- Purpose: bolts a NEMA 23 motor to the rear of a gearhead, square and on centre, and covers the shaft clamp.
- Datum: 2 mm ahead of the gearhead's rear end face, z = 0, z toward the motor, y up. Angles run from x toward y.
- Gearhead: a neck Ø57.98 enters to z = 2. Its end has four M3 threads on a 50 circle at 45°, and a 2 mm dowel at 59° standing 3.5 out.
- Clamp: sweeps Ø25 from z = 5 to 13. Its screw lies across the axis at z = 9, x = 7.2; a key must reach it from above. That opening must close against splash.
- The hub ends at z = 13 and should hold at least 12 mm of the motor's 20.6 mm shaft.
- Motor: M4 screws on a 47.14 square; pilot 38.1 ±0.05; 1.2 kg.
- Inside a 70 mm square, light, 500 a year.

A square block with bores at both ends suits milling from 6061-T6 plate. The 58 mm recess, its floor and the motor's pilot bore are cut in one clamping, with the finished motor face down on the fixture, so the motor sits square and central.

- Thickness is 19 mm. The motor's shaft then reaches 14.6 mm into the hub.
- The pilot bore is 38.17, which accepts a 38.15 pilot. It is only 2 mm deep; ahead of it a 42 mm bore clears the turning clamp.
- The M3 heads sink from the motor face to leave 4 mm under them, clear of the motor.
- The M4 threads are 10 deep, with the tap drill run right through.
- In the top, an M8 thread with a 6.8 mm hole stands over the clamp's screw. A key passes through, and a flush plug closes it, with threadlocker to seal its thread.
- Four curved pockets from the front save mass; the one near the top is short, to leave metal round the plug.

The model, in build123d:

```python
"""Motor adapter."""

from collections import namedtuple
from math import cos, radians, sin, sqrt, tan
from build123d import *

Holes = namedtuple("Holes", "circle count first_angle")
Pockets = namedtuple("Pockets", "radius width depth spans")  # a span is a first angle and a sweep
EDGE = 0.3
DRILL_POINT = 140
THREADS = {3: (0.5, 2.5), 4: (0.7, 3.3), 5: (0.8, 4.2), 8: (1.25, 6.8)}  # size: pitch, tap drill
CLEARANCE = {3: 3.4, 4: 4.5, 5: 5.5}
COUNTERBORE = {3: 6, 5: 9}
DOWEL_SEAT = 4.5
DOWEL_SLIP_D = 2.2
SQUARE = 60
CORNER_R = 6
FLANGE_T = 8.5
BARREL_L = 38
FRONT_BAND_L = 15
REAR_BAND_L = 16
HOUSING_L = BARREL_L + FRONT_BAND_L
NECK_D, NECK_L, NECK_SPIGOT = 58, 4.5, 2
HOUSING_SCREW = 3
HOUSING_SCREW_GRIP = 4
ADAPTER_T = 19
MOTOR_PITCH, MOTOR_SCREW = 47.14, 4
MOTOR_HOLES = Holes(MOTOR_PITCH * sqrt(2), 4, 45)
MOTOR_TAP_DEPTH = 10
MOTOR_PILOT_D = 38.1
MOTOR_PILOT_BORE = MOTOR_PILOT_D + 0.07  # 38.16 to 38.19, for a pilot of 38.1 +-0.05
ADAPTER_ROOM_D = 42
ADAPTER_SCREWS = Holes(50, 4, 45)
ADAPTER_DOWEL = Holes(ADAPTER_SCREWS.circle, 1, 59)
PLUG = 8
PLUG_TAP_DEPTH = 8
NECK_SPANS = [(90 * k - 22, 44) for k in range(2, 5)]
ADAPTER_POCKETS = Pockets(22.5, 12, 17, [(102, 10)] + NECK_SPANS)  # the short one leaves room for the plug
RING_W = 6.5
RING_IN_HOUSING = 4.5
FLEX_BEARING_W = 6.5
RETAINER_PILOT_L = 0.9
CAM_END_PLAY = 0.2  # of the cam inside the gearhead, along its shaft; it stands midway
INPUT_L = 39
COLLAR_W = 8
COLLAR_SCREW_X = 7.2
AT_SEAM = FLANGE_T + HOUSING_L
AT_RING = AT_SEAM - RING_IN_HOUSING
AT_CAM = AT_RING + (RING_W - FLEX_BEARING_W) / 2  # the balls run under the middle of the ring
AT_RETAINER = AT_CAM - CAM_END_PLAY / 2
AT_INPUT_SHAFT = AT_RETAINER - RETAINER_PILOT_L
AT_ADAPTER = AT_SEAM + REAR_BAND_L + NECK_L
AT_COLLAR = AT_INPUT_SHAFT + INPUT_L - COLLAR_W
PLUG_Z = AT_COLLAR + COLLAR_W / 2 - AT_ADAPTER  # from the adapter's front


def polar(radius, angle):
    return radius * cos(radians(angle)), radius * sin(radians(angle))


def circle_of(pattern):
    """The centres of a pattern of holes."""
    circle, count, first = pattern
    return [polar(circle / 2, first + 360 * k / count) for k in range(count)]


def on_front(pattern, z=0):
    return Locations(*[Location((x, y, z), (180, 0, 0)) for x, y in circle_of(pattern)])


def on_back(pattern, z):
    return Locations(*[(x, y, z) for x, y in circle_of(pattern)])


def half_section(*corners):
    """Half of a turned section. A corner is (diameter, z), or (diameter, z, chamfer or fillet, size)."""
    with BuildSketch(Plane.XZ) as section:
        with BuildLine():
            Polyline([(d / 2, z) for d, z, *_ in corners], close=True)
        make_face()
        for d, z, finish, size in sorted((corner for corner in corners if len(corner) == 4), key=lambda corner: corner[3]):
            finish(section.vertices().sort_by_distance((d / 2, z))[0], size)
    return section.sketch


def square_face():
    with BuildSketch() as sketch:
        RectangleRounded(SQUARE, SQUARE, CORNER_R)
    return sketch.sketch


def point_length(d):
    return d / 2 / tan(radians(DRILL_POINT / 2))


def drilled(d, depth):
    """A blind hole down from z = 0, with its lead-in and the drill's point."""
    with BuildPart() as hole:
        revolve(half_section((0, 0), (d + 2 * EDGE, 0), (d, -EDGE), (d, -depth), (0, -depth - point_length(d))), Axis.Z)
    return hole.part


def pockets(pattern, z, way):
    """Curved lightening pockets, from the face at z up (1) or down (-1)."""
    radius, width, depth, spans = pattern
    with BuildPart() as room:
        with BuildSketch(Plane.XY.offset(z)):
            for first, sweep in spans:
                SlotArc(Edge.make_circle(radius, start_angle=first, end_angle=first + sweep), width)
        extrude(amount=way * depth)
    return room.part


with BuildPart() as adapter:
    extrude(square_face(), ADAPTER_T)
    with Locations(Rot(180, 0, 0)):
        CounterBoreHole(MOTOR_PILOT_BORE / 2, NECK_D / 2, NECK_SPIGOT)
    ends = adapter.edges().group_by(Axis.Z)
    chamfer(ends[0] + ends[-1], EDGE)
    with Locations(Rot(180, 0, 0)):
        Hole(ADAPTER_ROOM_D / 2, ADAPTER_POCKETS.depth)
    add(pockets(ADAPTER_POCKETS, 0, 1), mode=Mode.SUBTRACT)
    with on_front(MOTOR_HOLES):
        CounterSinkHole(THREADS[MOTOR_SCREW][1] / 2, MOTOR_SCREW / 2, counter_sink_angle=90)
    with on_back(MOTOR_HOLES, ADAPTER_T):
        Hole(MOTOR_SCREW / 2, MOTOR_TAP_DEPTH)
    with on_back(ADAPTER_SCREWS, ADAPTER_T):
        CounterBoreHole(CLEARANCE[HOUSING_SCREW] / 2, COUNTERBORE[HOUSING_SCREW] / 2, ADAPTER_T - NECK_SPIGOT - HOUSING_SCREW_GRIP)
    with on_front(ADAPTER_DOWEL, NECK_SPIGOT):
        add(drilled(DOWEL_SLIP_D, DOWEL_SEAT), mode=Mode.SUBTRACT)
    with Locations(Location((COLLAR_SCREW_X, SQUARE / 2, PLUG_Z), (-90, 0, 0))):
        CounterBoreHole(THREADS[PLUG][1] / 2, PLUG / 2, PLUG_TAP_DEPTH, SQUARE / 2)

result = adapter.part
```
